An electrician pulls a contactor's coil unit up and out by hand. This part is the unit's shell and handle, and it covers a mains circuit board. Measure forward from the mounting panel and up from the contactor's middle.

The unit slides in a pocket 87.8 mm wide, between 4 and 82 mm from the panel. The coil ends at 40.5 mm height. Above it stands the board, 74 x 40 mm, centred at 65 mm, its front at 32.6 mm. The coil's back plate carries it from behind: 75 mm wide, 25.5 to 28 mm from the panel and up to 85 mm high. Two leads rise from the coil to the board, 10 mm left of the middle and 45 mm from the panel. Four 2.9 mm screws at ±33, ±16 from its centre come through it from behind and reach 41.5 mm.

Two brass terminals, 8.4 wide and 2 thick, stand upright at ±23.5, front faces at 77.3 mm, from 93.8 to 109.5 mm high. On its back each has a 5 mm collar for its screw, 1.2 mm long, at 105 mm, and a soldered lead at 96.8 mm. A front panel with the latch is welded on at 79.3 mm. The unit weighs about 1.4 kg. Fingers must never reach the board. Stay below 130 mm height. We build 5,000 a year in 50 °C cabinets.

The shell encloses mains parts and is handled, so it is injection moulded in flame-retardant, unfilled PA6, which is tough and welds well to a front of the same plastic. Its walls are 2 mm and it is open to the rear, so one core forms the inside.

The handle is a bar in the top. One finger enters an opening 32 x 25 mm and hooks under the 13 mm deep bar behind it, which lifts only about 14 N. Two fingers of a grown man, 36 to 40 mm wide, do not fit, but one is enough for this load. The finger space is 34 mm wide and has its own walls and floor, so it is closed off from the board.

Once the unit is out, its back is open and the supply wires may still be on. Without ribs, a gap 23 mm wide and 12 to 23 mm high would be left above the coil's back plate on each side of the finger space, and a finger would reach the board through it. Two ribs therefore hang from the deck on each side, down to 87 mm height at the front wall. They run from that wall to the open rear, so they draw with the core. From the finger space outward, the slots between them are at most 10.3, 4.0 and 6.8 mm wide, too narrow for a 12 mm test finger. The inner rib carries on the side wall of the raised top, and the outer one passes between the deck's slots.

The body is 86.6 mm wide, with 0.6 mm of play a side in the pocket while it is dry. It needs that much: at 50% humidity unfilled PA6 grows by about 0.6%, or 0.5 mm over this width, which leaves 0.3 mm a side. A body 87.2 mm wide would be left with under 0.05 mm a side when damp. Two runners on the front keep it from tipping forward.

Four 7.8 mm pillars reach from the front wall to the board, and the screws bite 8.9 mm into them. A floor separates board and coil. The terminals drop into recesses from the front, where the welded panel traps them. Six slots in the deck let warm air out.

The model, in build123d:

```python
"""Coil case. Slides in the base's pocket and closes it. A finger hooks under the bar in its top."""

from build123d import *

DRAFT, PLAY = 0.5, 0.2
FRONT = (0, -1, 0)
REAR = (0, 1, 0)
UP = (0, 0, 1)
DOWN = (0, 0, -1)
CORNERS = [(-1, 1), (1, 1), (-1, -1), (1, -1)]
CUT = Mode.SUBTRACT
POCKET_Y = -83.3
UNIT_X, UNIT_Y, UNIT_WALL, DECK_Z, CREST_X, CREST_Z = 43.3, (-79.3, -4.6), 2, 99, 30, 110  # UNIT_X lets damp PA6 grow in the pocket
GRIP_X, GRIP_Y, GRIP_Z, GRIP_END = 17, (-65, -40), (88, 106.5), -27
DECK_VENT_X, DECK_VENT_PITCH, DECK_VENT_Y = 36, 3.7, (-55, -30)
COIL_SCREW_X, COIL_SCREW_Y, COIL_SCREW_Z = 23.5, -77.3, 105  # A1 and A2
BOBBIN_X = 37.5
BOBBIN_Z = 40.5
BOARD, BOARD_Y, BOARD_Z, BOARD_HOLE, BACK_Y = (74, 40, 1.6), -31, 65, (33, 16), -28
BOARD_SCREWS = [(i * BOARD_HOLE[0], BOARD_Z + k * BOARD_HOLE[1]) for i, k in CORNERS]
LEAD_X = -10
LEAD_Y = -45
FINGER_ROOM = (GRIP_X, (UNIT_Y[0] + UNIT_WALL, UNIT_Y[1]), GRIP_Z, FRONT)
CASE_NOTCHES = [(GRIP_X, (GRIP_END, UNIT_Y[1]), (GRIP_Z[1] - 1, CREST_Z + 1), FRONT),  # behind the grip; for the back plate; for the leads
                (BOBBIN_X + 0.5, (BACK_Y - PLAY, UNIT_Y[1]), (BOBBIN_Z - 1, BOBBIN_Z + 3), FRONT),
                ((LEAD_X - 6, LEAD_X + 6), (LEAD_Y - 5, UNIT_Y[1]), (BOBBIN_Z - 1, BOBBIN_Z + 3), FRONT)]
NC_Z = 15
TERMINAL_W = 8.4
TERMINAL_T = 2
TERMINAL_IN = 3.8
COIL_TAIL_Z = COIL_SCREW_Z - NC_Z + TERMINAL_IN  # lower end of the terminals


def feature(shape, both, mode):
    """Adds or cuts a shape, with its mirror images in the axes named by both."""
    shapes = [shape]
    for axis in both:
        shapes += [s.mirror(Plane.YZ if axis == "x" else Plane.XY) for s in shapes]
    add(shapes, mode=mode)


def block(x, y, z, way=None, mode=Mode.ADD, both=""):
    """A box over three spans (n stands for -n to n), drafted so that it narrows along way."""
    spans = [sorted(s) if isinstance(s, tuple) else (-s, s) for s in (x, y, z)]
    size, middle = Vector([b - a for a, b in spans]), Vector([(a + b) / 2 for a, b in spans])
    plane = Plane(middle, z_dir=way or UP)
    w, h, depth = (abs(size.dot(d)) for d in (plane.x_dir, plane.y_dir, plane.z_dir))
    with BuildPart(mode=Mode.PRIVATE) as box:
        with BuildSketch(Plane.XY.offset(-depth / 2)):
            Rectangle(w, h)
        extrude(amount=depth, taper=DRAFT if way else 0)
    feature(plane * box.part, both, mode)


def peg(at, d, length, way, mode=Mode.ADD, both="", draft=DRAFT):
    """A boss or hole that starts at a point."""
    with BuildPart(mode=Mode.PRIVATE) as pin:
        with BuildSketch():
            Circle(d / 2)
        extrude(amount=length, taper=draft)
    feature(Plane(at, z_dir=way) * pin.part, both, mode)


def hole(at, d, length, way, both=""):
    peg(at, d, length, way, CUT, both, draft=0)


def prism(plane, span, corners, mode=Mode.ADD, both=""):
    """A polygon on a main plane, extruded over a span of the third axis."""
    sign = sum(plane.z_dir)
    with BuildPart(mode=Mode.PRIVATE) as bar:
        with BuildSketch(plane.offset(sign * span[0])):
            Polygon(*corners, align=None)
        extrude(amount=span[1] - span[0], dir=plane.z_dir * sign)
    feature(bar.part, both, mode)


def about(middle, half):
    return (middle - half, middle + half)


def coil_case_body(wall=0):
    """The coil case's outside, or the room that a wall leaves in it; it is open to the rear."""
    side = [(UNIT_X - 3, BOBBIN_Z), (UNIT_X, BOBBIN_Z + 7), (UNIT_X, DECK_Z), (CREST_X + 0.6, DECK_Z), (CREST_X + 0.4, CREST_Z)]
    with BuildPart() as body:
        with BuildSketch(Plane.XZ.offset(-UNIT_Y[1])):
            Polygon(*side, *[(-x, z) for x, z in side[::-1]], align=None)
            if wall:
                offset(amount=-wall, kind=Kind.INTERSECTION)
        extrude(amount=UNIT_Y[1] - UNIT_Y[0] - wall, taper=DRAFT)
    return body.part


(front, rear), t = UNIT_Y, UNIT_WALL
inside, board, seat, lip = front + t, BOARD_Y - BOARD[2], COIL_SCREW_Y + TERMINAL_T, POCKET_Y + 1.9
with BuildPart() as case:
    add(coil_case_body())
    add(coil_case_body(t), mode=CUT)
    block(GRIP_X + t, (inside, rear), (GRIP_Z[0] - t, CREST_Z - 1), REAR)
    block((GRIP_X, CREST_X - 1), (inside, seat + t), (COIL_TAIL_Z - t, CREST_Z - 1), both="x")  # seats of the terminals
    for x, half in ((CREST_X - 0.9, 1.3), (DECK_VENT_X - DECK_VENT_PITCH / 2, 1)):  # ribs keep fingers off the board once the unit is out
        block(about(x, half), (inside, rear), (GRIP_Z[0] - 1, DECK_Z - 1), REAR, both="x")
    for cut in (FINGER_ROOM, *CASE_NOTCHES):
        block(*cut, CUT)
    block(GRIP_X - 1, GRIP_Y, (GRIP_Z[1] - 1, CREST_Z), DOWN, CUT)
    block(about(COIL_SCREW_X, TERMINAL_W / 2 + 0.15), (front, seat), (COIL_TAIL_Z - 0.15, CREST_Z), REAR, CUT, "x")
    hole((COIL_SCREW_X, seat, COIL_SCREW_Z), 5.2, t, REAR, "x")
    hole((COIL_SCREW_X, seat, COIL_TAIL_Z + 3), 5.2, t, REAR, "x")
    for x, z in BOARD_SCREWS:
        peg((x, inside, z), 7.8, board - inside, REAR)
        block((x, x / abs(x) * (UNIT_X - 1.2)), (inside, board - 1), about(z, 0.9), REAR)
        peg((x, board, z), 2.4, 11, FRONT, CUT)
        peg((x, front, z), 4.8, board - front - 13, REAR, CUT)
    for k in (-1, 0, 1):
        block(about(DECK_VENT_X + k * DECK_VENT_PITCH, 0.9), DECK_VENT_Y, (DECK_Z - 3, DECK_Z), DOWN, CUT, "x")
    prism(Plane.YZ, (38, 40), [(front, BOBBIN_Z + 1), (lip, BOBBIN_Z + 7), (lip, DECK_Z - 1), (front, DECK_Z - 1)], both="x")  # runners
    block((CREST_X + 0.4, UNIT_X - 0.7), (lip, front), (DECK_Z - 2.7, DECK_Z - 0.7), both="x")
    prism(Plane.YZ, (-UNIT_X, UNIT_X), [(rear, BOBBIN_Z + 7), (rear - 4, BOBBIN_Z), (rear, BOBBIN_Z)], CUT)

result = case.part
```
